Between the two blades of a knife switch sits a holder for two C-shaped ring springs. It must keep them level and hold the blades apart when they are off the fixed contact. This piece fills the left half of the 4 mm gap, 2 mm at most. Datum is the axis of a 14 mm drive bar that passes through it. The 3 mm spring wires cross the gap 31.6 mm in front, 30 and 45 mm above. The fixed contact's front edge stands 12 mm in front, from 22 mm above upward, and the blades can overtravel toward it by 3.7 mm. The left blade, 3 mm thick, has a window 8 x 5 mm centred 22 mm below. Fixed copper begins 26 mm below, but 18 mm below from 6 mm behind the datum backward. Make 15,000 a year.

A flat plate on the drive bar would turn freely, so it needs a second hold on the blade. A tab 7.6 mm wide is bent square into the blade's window and rests on its sill. It reaches 4.8 mm from the middle of the gap, just short of the blade's outer face at 5 mm.

The plate is 1.8 mm DC01, stamped and zinc plated. This leaves 0.2 mm of play in its half of the gap and bends easily at a 1 mm inside radius.

The bar hole is 14.6 mm. An arm carries two 4.2 mm holes, loose enough to thread the bent springs through, with 2.3 mm of steel outside them. The arm's rear edge stands 17 mm in front of the bar. After 3.7 mm of overtravel it still clears the fixed contact by 1.3 mm. The tab stays more than 1 mm clear of the fixed copper below.

The part in CadQuery (millimetres):

```python
"""Left carrier. X points forward, Y up and Z left from the middle of the gap; the drive bar's axis is at X = 100, Y = 0."""

import math
import cadquery as cq

HINGE_F = 100
WINDOW_H, WINDOW = -22, (8, 5)
RING_H = (45, 30)
RING_R = 17
RING_SEAT_F = 99
RING_HOLE = 4.2
RING_HOOK = 29
RING_HOOK_R = 6
RING_F = RING_SEAT_F + RING_HOOK_R + (RING_R - RING_HOOK_R) * math.cos(math.radians(RING_HOOK))  # its centre
CONTACT_F = 112  # front edge of the contact tongue
CARRIER_T, TAB_W, TAB_REACH, TAB_R = 1.8, 7.6, 4.8, 1
CARRIER_BACK, CARRIER_HOLE = CONTACT_F + 5, 14.6  # the carrier's outline between the blades
TAB_ROOT = WINDOW_H - WINDOW[1] / 2 + CARRIER_T + TAB_R  # the tab lies on the window's sill, at the blade's potential
CARRIER = [(HINGE_F + TAB_W / 2, TAB_ROOT, 0), (HINGE_F + TAB_W / 2, -15, 1), (118, -15, 2), (118, 8, 5), (136, 26, 3),
           (136, 50, 3), (CARRIER_BACK, 50, 1), (CARRIER_BACK, 19, 2), (89, 10, 4), (89, -10, 4),
           (HINGE_F - TAB_W / 2, -15, 2), (HINGE_F - TAB_W / 2, TAB_ROOT, 0)]
CARRIER_HOLES = [(HINGE_F, 0, CARRIER_HOLE), *[(RING_F + RING_R, h, RING_HOLE) for h in RING_H]]


def outline(corners, thickness, holes=()):
    """A flat shape from its rounded corners and its holes (u, v, diameter)."""
    flat = cq.Workplane("XY").polyline([c[:2] for c in corners]).close().extrude(thickness)
    for u, v, r in corners:
        if r:
            flat = flat.edges("|Z").edges(cq.selectors.NearestToPointSelector((u, v, thickness / 2))).fillet(r)
    for u, v, d in holes:
        flat = flat.cut(cq.Workplane("XY").center(u, v).circle(d / 2).extrude(thickness))
    return flat


carrier = outline(CARRIER, CARRIER_T, CARRIER_HOLES)

bend_z = CARRIER_T + TAB_R
outer_r = CARRIER_T + TAB_R
c45 = math.cos(math.radians(45))
tab = (
    cq.Workplane("YZ", origin=(HINGE_F - TAB_W / 2, 0, 0))
    .moveTo(TAB_ROOT, 0)
    .threePointArc((TAB_ROOT - outer_r * c45, bend_z - outer_r * c45), (TAB_ROOT - outer_r, bend_z))
    .lineTo(TAB_ROOT - outer_r, TAB_REACH)
    .lineTo(TAB_ROOT - TAB_R, TAB_REACH)
    .lineTo(TAB_ROOT - TAB_R, bend_z)
    .threePointArc((TAB_ROOT - TAB_R * c45, bend_z - TAB_R * c45), (TAB_ROOT, CARRIER_T))
    .close()
    .extrude(TAB_W)
)

result = carrier.union(tab)
```
